The inner half of a drone's arm is a channel open below, 15 mm wide, with four loose wires in it. Close it, and hold the wires so that a tug at the fold doesn't reach the motor. 400,000 a year.

x is from the fold's axis outward, z from the floor.

The arm's rim is at z 27, and its end is rounded about the fold's axis. A fixed face of the body lies under the root at z 22.25, and the arm turns over it. The arm's own sleeve, 7.8 mm across, and a pocket about 8 mm square at x 8.1 come down to z 22.3. From the pocket outward a spine, 1 mm thick, runs along the arm's middle and comes down to z 24.8. The wires enter from behind the sleeve and swing as the arm folds.

At x 21 the arm has slots with their floor at z 27. The wires lie there in two layers, 1.4 mm thick, at y 2.3 or -2.3. Bosses for 1.4 mm screws are at (28.3, ±4.6). The next cover begins at x 31.1, and its tongue, 3.4 mm wide, rests on this cover's floor at z 23.4.

A shallow trough closes the channel. It is ABS, injection moulded with 1.1 mm walls, and drops 4.7 mm below the rim to z 22.3. That leaves 0.05 mm over the body's fixed face, which therefore holds up the root end. Two screws at the outer end are enough.

The screw heads sit in counterbores up to z 25.5, so nothing stands out below. The bosses round them leave the middle free for the next cover's tongue.

The floor has an opening that follows the sleeve and the square pocket closely. Behind x 1 the side walls are left out. The wires can swing there through the whole fold without meeting an edge.

Two ribs at x 21 rise to z 25.8. With the slot's floor at z 27 they leave 1.2 mm for 1.4 mm of wire, so the insulation is squeezed by 0.2 mm and grips. There is a rib on each side of the middle, because the wires may lie on either. One cover then fits every arm.

The part in build123d (millimetres):

```python
"""Arm cover."""

import math
from functools import cache
from build123d import *

ARM_LENGTH = 63
SKIN = 1.0
COVER_WALL = 1.1
DRAFT, PIN_DRAFT = 1, 0.6
PLAY = 0.2
ARM_HALF = 7.5
ARM_BOTTOM = 22.3
ARM_SEAM = 27
ARM_SPLIT = 31
POD_RADIUS = 13
POD_NECK = 49.5
COVER_SCREW = (28.3, 4.6)
COVER_SEAT_Z = 25.5
WIRE_CLAMP_X = 21
WIRE_CLAMP_GAP = 1.2
SLEEVE_D = 8
DETENT_X = 8.1
PLUNGER_WIDTH = 6


def tan(angle):
    return math.tan(math.radians(angle))


def polar(radius, angle, about=(0, 0)):
    return about[0] + radius * math.cos(math.radians(angle)), about[1] + radius * math.sin(math.radians(angle))


def across_arm(points):
    """The points on one side of an arm's axis, followed by those on the other."""
    return [*((x, -y) for x, y in points), *reversed(points)]


def box_points(x0, x1, y0, y1):
    return [(x0, y0), (x1, y0), (x1, y1), (x0, y1)]


def plan(points, inset=0.0, radius=0.0):
    """A polygon, moved in by inset, with rounded corners."""
    area = sum(x0 * y1 - x1 * y0 for (x0, y0), (x1, y1) in zip(points, [*points[1:], points[0]]))
    with BuildSketch() as outline:
        Polygon(*(points if area > 0 else points[::-1]), align=None)
        if inset:
            offset(amount=-inset, kind=Kind.INTERSECTION)
        if radius:
            fillet(outline.vertices(), radius)
    return outline.sketch


def teardrop(centre, radius, corners, inset=0.0):
    """A circle with tangents to two corners, which lie on its -x side, the lower one first."""
    touch = []
    for (x, y), way in zip(corners, (1, -1)):
        heading = math.degrees(math.atan2(y - centre[1], x - centre[0]))
        touch.append(polar(radius, heading + way * math.degrees(math.acos(radius / math.dist((x, y), centre))), centre))
    with BuildSketch() as outline:
        with BuildLine():
            Polyline(touch[1], corners[1], corners[0], touch[0])
            ThreePointArc(touch[0], polar(radius, 0, centre), touch[1])
        make_face()
        if inset:
            offset(amount=-inset, kind=Kind.INTERSECTION)
    return outline.sketch


def drafted(outline, z, *steps):
    """The outline at height z, extruded up or down through steps of (height, taper); it narrows on its way."""
    way, reached = math.copysign(1, steps[0][0] - z), 0
    with BuildPart() as solid:
        face = outline.face()
        for height, taper in steps:
            extrude(face, abs(height - z) - reached, taper=taper)
            face, reached = solid.faces().filter_by(Plane.XY).sort_by(Axis.Z)[-1], abs(height - z)
        if way < 0:
            mirror(about=Plane.XY, mode=Mode.REPLACE)
    return Pos(Z=z) * solid.part


def standing(points, z, top, taper=PIN_DRAFT):
    """A rib or block that has the outline of points at its free end, top, and thickens toward its root, z."""
    return drafted(plan(points, -abs(top - z) * tan(taper)), z, (top, taper))


def posts(places, diameter, z, top, taper=PIN_DRAFT, lead=0.0):
    """Round bosses, or the pins that form holes: diameter at the free end, top, which lead chamfers, and thicker toward the root, z."""
    tip = [(diameter / 2, top - math.copysign(lead, top - z)), (diameter / 2 - lead, top)] if lead else [(diameter / 2, top)]
    with BuildPart() as pins:
        with BuildSketch(Plane.XZ):
            Polygon((0, z), (diameter / 2 + abs(top - z) * tan(taper), z), *tip, (0, top), align=None)
        pin = revolve(axis=Axis.Z, mode=Mode.PRIVATE)
        with Locations(*places):
            add(pin)
    return pins.part


def screw_seats(places, size, z, seat, joint):
    """Counterbores from z up to the seat of a screw's head, and its clearance hole on to the joint."""
    return posts(places, 1.9 * size + 0.3, z, seat) + posts(places, size + PLAY, seat, joint, 0)


ROTOR = (ARM_LENGTH, 0)
DETENT = (DETENT_X, 0)


@cache
def arm_outline(inset=0.0):
    with BuildSketch() as outline:
        with Locations((ARM_LENGTH / 2, 0)):
            SlotCenterToCenter(ARM_LENGTH, 2 * ARM_HALF)
        add(teardrop(ROTOR, POD_RADIUS, across_arm([(POD_NECK, ARM_HALF)])))
        fillet(outline.vertices().filter_by_position(Axis.X, POD_NECK - 0.1, POD_NECK + 0.1), 6)
        if inset:
            offset(amount=-inset)
    return outline.sketch


def plunger_outline(inset=0.0):
    with BuildSketch() as outline:
        RectangleRounded(PLUNGER_WIDTH - 2 * inset, PLUNGER_WIDTH - 2 * inset, 1 - inset)
    return outline.sketch


@cache
def trough(inset=0.0):
    """The underside of an arm as a solid, or the room within a wall of inset."""
    return drafted(arm_outline(inset), ARM_SEAM, (ARM_BOTTOM + 1.6 + inset * tan(21), DRAFT), (ARM_BOTTOM + inset, 42))


def trough_between(start, end):
    with BuildPart() as length:
        add(trough())
        add(drafted(plan(box_points(start, end, -20, 20)), ARM_SEAM, (ARM_BOTTOM, DRAFT)), mode=Mode.INTERSECT)
    return length.part


def arm_cover_skin():
    return trough_between(-20, ARM_SPLIT - PLAY / 2)


def arm_cover_recesses():
    return screw_seats(across_arm([COVER_SCREW]), 1.4, ARM_BOTTOM, COVER_SEAT_Z, ARM_SEAM)


@cache
def make_arm_cover():
    with BuildPart() as cover:
        add(arm_cover_skin())
        add(trough(COVER_WALL), mode=Mode.SUBTRACT)
        add(posts(across_arm([COVER_SCREW]), 4.9, ARM_BOTTOM, ARM_SEAM) & trough(COVER_WALL / 2))
        add(arm_cover_recesses(), mode=Mode.SUBTRACT)
        # A rib on each side of the spine clamps the two layers of wires against the arm
        for side in (1, -1):
            add(standing(box_points(WIRE_CLAMP_X - 0.5, WIRE_CLAMP_X + 0.5, side * 0.9, side * 4.6), ARM_BOTTOM + COVER_WALL, ARM_SEAM - WIRE_CLAMP_GAP))
        # The root is open at the back for the wires, and goes round the arm's sleeve and square pocket
        add(standing(box_points(-20, 1, -20, 20), ARM_SEAM, ARM_BOTTOM + COVER_WALL), mode=Mode.SUBTRACT)
        with BuildSketch(Plane.XY.offset(ARM_BOTTOM)):
            Circle(SLEEVE_D / 2 + 0.05)
            Rectangle(DETENT_X, SLEEVE_D + 0.1, align=(Align.MIN, Align.CENTER))
            with Locations(DETENT):
                add(plunger_outline(-SKIN - 0.1))
        extrude(amount=COVER_WALL, mode=Mode.SUBTRACT)
    return cover.part


result = make_arm_cover()
```
